Each reducer has two of these shafts, 8,000 a year, which turn a gear's motion at up to 3,420 r/min into the orbit of two discs. From the middle between the discs, their roller sets, 23 mm bore and 8.8 mm long, are centred at ±4.5 mm and need throws of 1 mm in opposite directions, with up to 13 kN each; beyond 1 mm washers at ±9 mm, tapered bearing cones of 12 mm bore lie from ±10 to ±22 mm. The gear, 4.5 mm wide, starts at +29.5 mm and brings 15.5 Nm and a side force of 0.9 kN in a crash; it must sit without play at a known angle to the throws and come off again, and the upper cone has to slide on over that end.

Rollers run straight on the eccentrics, which therefore need a hard skin: 16MnCr5, turned from bar with offset jaws, carburised and ground. The eccentrics are 23 mm across and 9 mm long, back to back. The journals are 12.01 mm, a light press for the cones.

The gear sits on a ten-tooth spline ground to 11.9 mm, so the cone passes over it. One tooth lies over the upper throw, and a dot on the end face marks it. The spline is kept out of the case and cut 0.01 mm thick, so that a hard gear seats itself without play. Grooves on both sides of the gear take circlips.

The hob needs room to run out, hence a 7.9 mm neck. It sees 160 MPa of torsion from 15.5 Nm and 180 MPa of bending from the gear's force at 9.75 mm, about 330 MPa combined; its corners are rounded to 0.5 mm.

CAD program (CadQuery, mm):

```python
"""Crankshaft."""

import math
import cadquery as cq

THROW = 1
MODULE = 1
EDGE = 0.5  # chamfer on turned edges and lead-ins
SMALL_EDGE = 0.3
PRESS = 0.01  # interference of the bearing cones on the journals
HOUSING_Z = 3.5  # the reducer's output face stands so far out of its housing; LOW_Z, HIGH_Z, MID_Z and the 58, 60 and 68 below are heights above that face
RING_W = 18
RING_LOW = 18
RING_HIGH = RING_LOW + RING_W
LOW_Z = HOUSING_Z + RING_LOW
HIGH_Z = HOUSING_Z + RING_HIGH
MID_Z = (LOW_Z + HIGH_Z) / 2
ECCENTRIC_D = 23
TAPER_BORE = 12
TAPER_T = 12.5
TAPER_CONE_W = 12
WASHER = (TAPER_BORE + 0.2, 27, 1)  # bore, outside, thickness
CUP_REACH = RING_W / 2 + WASHER[2] + TAPER_T  # from the crank's middle to each cup's back
JOURNAL_D = TAPER_BORE + PRESS
JOURNAL_END = CUP_REACH - TAPER_T + TAPER_CONE_W
JOURNAL_LEAD = (9.6, 2.1)  # the upper journal's lead-in, which also clears the hob: end diameter, length
CRANK_TOP = 68 - MID_Z
SPLINE_TEETH = 10  # involute spline, left out of the case, so that the gear's hard teeth can seat themselves on it
SPLINE_D = 11.9
SPLINE_PRESSURE = 25
SPLINE_SHIFT = 0.25
SPLINE_PRESS = 0.01  # each of the crank's teeth is so much thicker than its space
SPLINE_BLANK = MODULE * (SPLINE_TEETH + 2 + 2 * SPLINE_SHIFT)  # the tips are ground down after hobbing
SPLINE_FOOT = 58 - MID_Z
NECK_D = 7.9  # room for the hob to run out
UNDERCUT = (1, 0.4)  # round grinding relief beside each eccentric: width, depth
CENTRE_HOLE = 3.2
CENTRE_PILOT = (1.6, 3)  # diameter, depth
CRANK_DOT = (1, 3.5)  # timing dot on the spline tooth over the upper throw: diameter, radius
SHAFT_CLIP = (11.5, 1.1, 1)  # DIN 471 12 x 1: groove diameter, groove width, thickness
GEAR_W = 4.5
GEAR_Z = 60 - MID_Z  # on the crank
CLIP_GROOVES = [GEAR_Z - SHAFT_CLIP[1], GEAR_Z + GEAR_W]


def polar(radius, angle):
    return radius * math.cos(math.radians(angle)), radius * math.sin(math.radians(angle))


def chamfered(corners):
    """Points (diameter, z) of an outline whose corners are (diameter, z) or (diameter, z, chamfer)."""
    points = []
    for before, (d, z, *edge), after in zip(corners[-1:] + corners, corners, corners[1:] + corners[:1]):
        if not edge:
            points.append((d, z))
            continue
        for other_d, other_z, *_ in (before, after):
            share = edge[0] / math.hypot((other_d - d) / 2, other_z - z)
            points.append((d + (other_d - d) * share, z + (other_z - z) * share))
    return points


def section(corners):
    """Half section to revolve about z."""
    return cq.Workplane("XZ").polyline([(d / 2, z) for d, z in chamfered(corners)]).close()


def dot(d):
    """Room of a timing dot: the point of a 90 degree drill, down from z = 0."""
    return section([(0, 0), (d, 0), (0, -d / 2)]).revolve(360, (0, 0, 0), (0, 1, 0))


def flank(teeth, pressure, shift, thinner, inner, outer, count=5):
    """An involute flank from diameter inner to outer, as (radius, angle from the tooth's middle)."""
    involute = lambda a: math.tan(a) - a
    alpha = math.radians(pressure)
    base = MODULE * teeth / 2 * math.cos(alpha)
    half = (math.pi / 2 + 2 * shift * math.tan(alpha) - thinner / MODULE) / teeth + involute(alpha)
    radii = [(inner + (outer - inner) * k / (count - 1)) / 2 for k in range(count)]
    return [(r, math.degrees(half - involute(math.acos(min(base / r, 1))))) for r in radii]


def root_diameter(teeth, shift):
    return MODULE * (teeth - 2.5 + 2 * shift)


def toothed(plane, teeth, points):
    """Outline, drawn on the workplane, of a wheel whose first tooth points to +x."""
    pitch = 360 / teeth
    (root, root_half), (tip, tip_half) = points[0], points[-1]
    wheel = plane.moveTo(*polar(root, -root_half))
    for a in (k * pitch for k in range(teeth)):
        wheel = (
            wheel.spline([polar(r, a - half) for r, half in points[1:]], includeCurrent=True)
            .threePointArc(polar(tip, a), polar(tip, a + tip_half))
            .spline([polar(r, a + half) for r, half in points[-2::-1]], includeCurrent=True)
            .threePointArc(polar(root, a + pitch / 2), polar(root, a + pitch - root_half))
        )
    return wheel.close()


SPLINE_ROOT = root_diameter(SPLINE_TEETH, SPLINE_SHIFT)  # as deep as a gear hob cuts


def eccentric():
    return section(
        [(0, 0), (ECCENTRIC_D, 0), (ECCENTRIC_D, RING_W / 2, SMALL_EDGE), (0, RING_W / 2)]
    ).revolve(360, (0, 0, 0), (0, 1, 0))


groove_d, groove_w, _ = SHAFT_CLIP
relief_w, relief_depth = UNDERCUT
pilot, pilot_depth = CENTRE_PILOT
centre = [(CENTRE_HOLE, 0), (pilot, (CENTRE_HOLE - pilot) / 2 / math.tan(math.radians(30))), (pilot, pilot_depth), (0, pilot_depth + 0.3)]
grooves = [corner for z in CLIP_GROOVES for corner in ((SPLINE_D, z), (groove_d, z), (groove_d, z + groove_w), (SPLINE_D, z + groove_w))]
crank = (
    section([
        *[(d, depth - JOURNAL_END) for d, depth in centre[::-1]], (JOURNAL_D, -JOURNAL_END, EDGE), (JOURNAL_D, JOURNAL_END - JOURNAL_LEAD[1]),
        (JOURNAL_LEAD[0], JOURNAL_END), (NECK_D, JOURNAL_END), (NECK_D, SPLINE_FOOT), (SPLINE_D, SPLINE_FOOT), *grooves,
        (SPLINE_D, CRANK_TOP, SMALL_EDGE), *[(d, CRANK_TOP - depth) for d, depth in centre]])
    .revolve(360, (0, 0, 0), (0, 1, 0))
    .edges("%CIRCLE")
    .filter(lambda edge: math.isclose(edge.radius(), NECK_D / 2, abs_tol=1e-6))
    .fillet(relief_w / 2)
)
for side in (1, -1):
    relief = cq.Solid.makeTorus(
        JOURNAL_D / 2 - relief_depth + relief_w / 2, relief_w / 2, cq.Vector(0, 0, side * (RING_W + relief_w) / 2)
    )
    crank = crank.cut(cq.Workplane(obj=relief))

spaces = toothed(
    cq.Workplane("XY", origin=(0, 0, SPLINE_FOOT - 1)).circle(SPLINE_D),
    SPLINE_TEETH,
    flank(SPLINE_TEETH, SPLINE_PRESSURE, SPLINE_SHIFT, -SPLINE_PRESS, SPLINE_ROOT, SPLINE_BLANK, 8),
).extrude(CRANK_TOP)
crank = crank.cut(spaces)

for side in (1, -1):
    crank = crank.union(
        eccentric().rotate((0, 0, 0), (1, 0, 0), 90 - 90 * side).translate((side * THROW, 0, 0))
    )
crank = crank.cut(dot(CRANK_DOT[0]).translate((CRANK_DOT[1], 0, CRANK_TOP)))

result = crank
```
